The last gear of a micro servo turns the horn and the position sensor. Z 0 is its underside, 0.1 mm above a washer.

- Sensor shaft on the axis: hardened, 0.8 mm, flat 0.25 mm from centre, tip at Z 3.6. It must turn with the gear without slack.
- Nylon pinion 4.0 mm away: 7 teeth, module 0.25, 20 degrees, profile shift +0.45 modules, tip diameter 2.4 mm, full from Z -0.2 to 3.0, tip at 3.25.
- Cover: 3.24 mm bore from Z 3.85 to 4.8. Stop ribs hang down to Z 3.3, inner radius 2.05, with faces 60 degrees either side of where the shaft's flat points at neutral. Pads at radius 3.2 hang equally low.
- Horn: 16-tooth serration, 3.0 over 2.6 mm, from Z 5.0 to 8.0, under a 0.6 mm web. A 1.4 x 4 mm tapping screw holds it.

The gear swings ±100 degrees between stops, with 19.6 mN m at stall. 500,000 a year.

Acetal suits a gear that meshes with nylon and also has a journal and a spline to keep in size. It is moulded in one piece.

The centres give 8 / 0.25 - 7 = 25 teeth, and the 3.1 mm face carries 19.6 / 3.125 = 6.3 N. The journal is 3.2 mm. Below it a 3.8 mm shoulder stops 0.15 mm under the cover and takes a pull on the horn.

A lug opposite the flat, 40 degrees wide, meets the ribs after 100 degrees each way. At 3.0 mm radius it passes the pads by 0.2 mm.

The keyed socket is loose for its lower 1.8 mm and tight above. The gear therefore finds the flat, then the pinion, and only then is pressed home.

The thick body is cored from below by a ring 2.0 mm deep with three spokes; one of them carries the sunk gate. A 1.1 mm pilot, 3.9 deep, takes the horn screw.

The model, in build123d:

```python
"""Output gear. Wheel, stop lug, journal and spline. It slides onto the flat of the potentiometer shaft and into mesh, and only then is pressed home."""

import math
from build123d import *

EDGE_R = 0.2
WALL = 0.55
SUNK = 1.25
RUN_PLAY = 0.02
END_PLAY = 0.1
STACK_PLAY = 0.15
PIN_PRESS, CRUSH = 0.01, 0.03  # small bores: tight all round, and across their flats
LEAD_IN = 0.2
SMALL_LEAD_IN = 0.08
TOWER_H = 6.6
CEILING = TOWER_H - WALL
TIP_ROOM = 0.5
HORN_SCREW_L = 4
HORN_PILOT = 1.1
PRESSURE_ANGLE, ROOT_R = 20, 0.3  # the root's height is in modules
OUTPUT_WHEEL = (0.25, 25, -0.6, 1.25, 0.9)
FIRST_FACE, SECOND_FACE, THIRD_FACE, OUTPUT_FACE, WHEEL_GAP = 0.5, 0.8, 1.1, 3.1, 0.2
FIRST_GAP, SECOND_GAP, THIRD_GAP = 0.3, 0.3, 0.25  # under each compound wheel: its gate's vestige passes with all end play taken up
GATE_AT = 1.6
DIMPLE_DEPTH = 0.2
FIRST_Z = FIRST_GAP - SUNK
SECOND_Z = FIRST_Z + FIRST_FACE + SECOND_GAP
THIRD_Z = SECOND_Z + SECOND_FACE + THIRD_GAP
OUTPUT_Z = THIRD_Z + THIRD_FACE + WHEEL_GAP
LUG_TOP = CEILING - STACK_PLAY
JOURNAL_D = 3.2
SHOULDER_D = 3.8
SPLINE_D = 3.0
SPLINE_ROOT = 2.6
SPLINE_TEETH = 16
SPLINE_L = 3.0
LUG_R, LUG_ANGLE = 3.0, 40  # the lug swings past the pads behind the cover's notches
RING_D, HUB_D, RING_DEPTH, RING_TAPER, SPOKES, SPOKE_W = 4.2, 2.0, 2.0, 3, 3, 0.8  # coring under the output wheel
HORN_Z = 7.2
HORN_H = 3.6
POT_SHAFT_D = 0.8
POT_FLAT = 0.25
POT_KEY_L = 3.6
KEY_GRIP_L = 1.8
ON_BASE = (Align.CENTER, Align.CENTER, Align.MIN)
FROM_TOP = (Align.CENTER, Align.CENTER, Align.MAX)


def level(z):
    return Plane.XY.offset(z)


def polar(radius, degrees):
    return radius * math.cos(math.radians(degrees)), radius * math.sin(math.radians(degrees))


def sector(inner, outer, start, end):
    with BuildSketch(mode=Mode.PRIVATE) as ring:
        with BuildLine():
            ThreePointArc(polar(outer, start), polar(outer, (start + end) / 2), polar(outer, end))
            Line(polar(outer, end), polar(inner, end))
            ThreePointArc(polar(inner, end), polar(inner, (start + end) / 2), polar(inner, start))
            Line(polar(inner, start), polar(outer, start))
        make_face()
    return ring.sketch


def teeth(module, count, shift, addendum, dedendum, turn=0.0):
    """An involute spur outline with rounded roots, and a tooth at the angle turn."""
    pressure = math.radians(PRESSURE_ANGLE)
    pitch_r = module * count / 2
    base_r = pitch_r * math.cos(pressure)
    root_r = pitch_r + module * (shift - dedendum)
    tip_r = pitch_r + module * (shift + addendum)
    form_r = max(base_r, root_r + module * ROOT_R)
    thickness = math.pi / 2 + 2 * shift * math.tan(pressure)

    def half(radius):
        roll = math.acos(min(base_r / radius, 1))
        return math.degrees(thickness / count + math.tan(pressure) - pressure - math.tan(roll) + roll)

    flank = [form_r + (tip_r - form_r) * share for share in (0, 0.15, 0.5, 1)]
    step, edges = 360 / count, []
    for mid in (turn + k * step for k in range(count)):
        edges += [Edge.make_spline([Vector(polar(r, mid + side * half(r))) for r in flank]) for side in (-1, 1)]
        edges.append(Edge.make_three_point_arc(*(polar(tip_r, mid + side * half(tip_r)) for side in (-1, 0, 1))))
        edges.append(Edge.make_three_point_arc(polar(form_r, mid + half(form_r)), polar(root_r, mid + step / 2), polar(form_r, mid + step - half(form_r))))
    outline = Face(Wire(edges))
    return outline if outline.normal_at().Z > 0 else -outline


def gap_ahead(wheel):
    """The outline of a wheel with a gap between two teeth toward +X."""
    return teeth(*wheel, 180 / wheel[1])


def serration(play=0.0):
    """The output spline."""
    step = 360 / SPLINE_TEETH
    tooth = ((SPLINE_ROOT, -0.38), (SPLINE_D, -0.12), (SPLINE_D, 0.12), (SPLINE_ROOT, 0.38))
    with BuildSketch(mode=Mode.PRIVATE) as spline:
        Polygon(*[polar(d / 2 + play, (k + share) * step) for k in range(SPLINE_TEETH) for d, share in tooth], align=None)
    return spline.sketch


def flatted(play=0.0, flat_play=0.0):
    """The keyed end of the potentiometer shaft, or its socket, with play on the diameter and across the flat."""
    with BuildSketch(mode=Mode.PRIVATE) as key:
        Circle((POT_SHAFT_D + play) / 2)
        with Locations((POT_FLAT + flat_play - play / 2, 0)):
            Rectangle(POT_SHAFT_D, 2 * POT_SHAFT_D, align=(Align.MIN, Align.CENTER), mode=Mode.SUBTRACT)
    return key.sketch


def bore_down(diameter, depth, lead_in):
    """A hole that runs down from the present place, with a chamfered mouth."""
    Cylinder(diameter / 2, depth, align=FROM_TOP, mode=Mode.SUBTRACT)
    Cone(diameter / 2, diameter / 2 + lead_in, lead_in, align=FROM_TOP, mode=Mode.SUBTRACT)


shoulder = LUG_TOP - OUTPUT_Z
top = HORN_Z + SPLINE_L - OUTPUT_Z
with BuildPart() as gear:
    Cylinder(JOURNAL_D / 2, top - SPLINE_L - END_PLAY, align=ON_BASE)
    chamfer(gear.edges().sort_by(Axis.Z)[-1], SMALL_LEAD_IN)
    Cylinder(SHOULDER_D / 2, shoulder, align=ON_BASE)
    extrude(sector(JOURNAL_D / 2, LUG_R, 180 - LUG_ANGLE / 2, 180 + LUG_ANGLE / 2), shoulder)
    extrude(gap_ahead(OUTPUT_WHEEL), OUTPUT_FACE)
    extrude(serration(), top)
    with BuildSketch():
        Circle(RING_D / 2)
        Circle(HUB_D / 2, mode=Mode.SUBTRACT)
    extrude(amount=RING_DEPTH, taper=RING_TAPER, mode=Mode.SUBTRACT)
    fillet(gear.edges().filter_by_position(Axis.Z, RING_DEPTH - 0.01, RING_DEPTH + 0.01).filter_by(GeomType.CIRCLE), EDGE_R)
    with BuildSketch(level(DIMPLE_DEPTH)):
        with PolarLocations(GATE_AT, SPOKES, start_angle=180):
            Rectangle(GATE_AT, SPOKE_W)
    extrude(amount=RING_DEPTH)
    extrude(flatted(-PIN_PRESS, -CRUSH), POT_KEY_L, mode=Mode.SUBTRACT)
    extrude(flatted(RUN_PLAY, RUN_PLAY), POT_KEY_L - KEY_GRIP_L, mode=Mode.SUBTRACT)
    Cone(POT_SHAFT_D / 2 + SMALL_LEAD_IN, POT_FLAT - 2 * CRUSH, LEAD_IN, align=ON_BASE, mode=Mode.SUBTRACT)
    with Locations((0, 0, top)):
        bore_down(HORN_PILOT, HORN_SCREW_L - (HORN_H - SPLINE_L) + TIP_ROOM, LEAD_IN)

result = gear.part
```
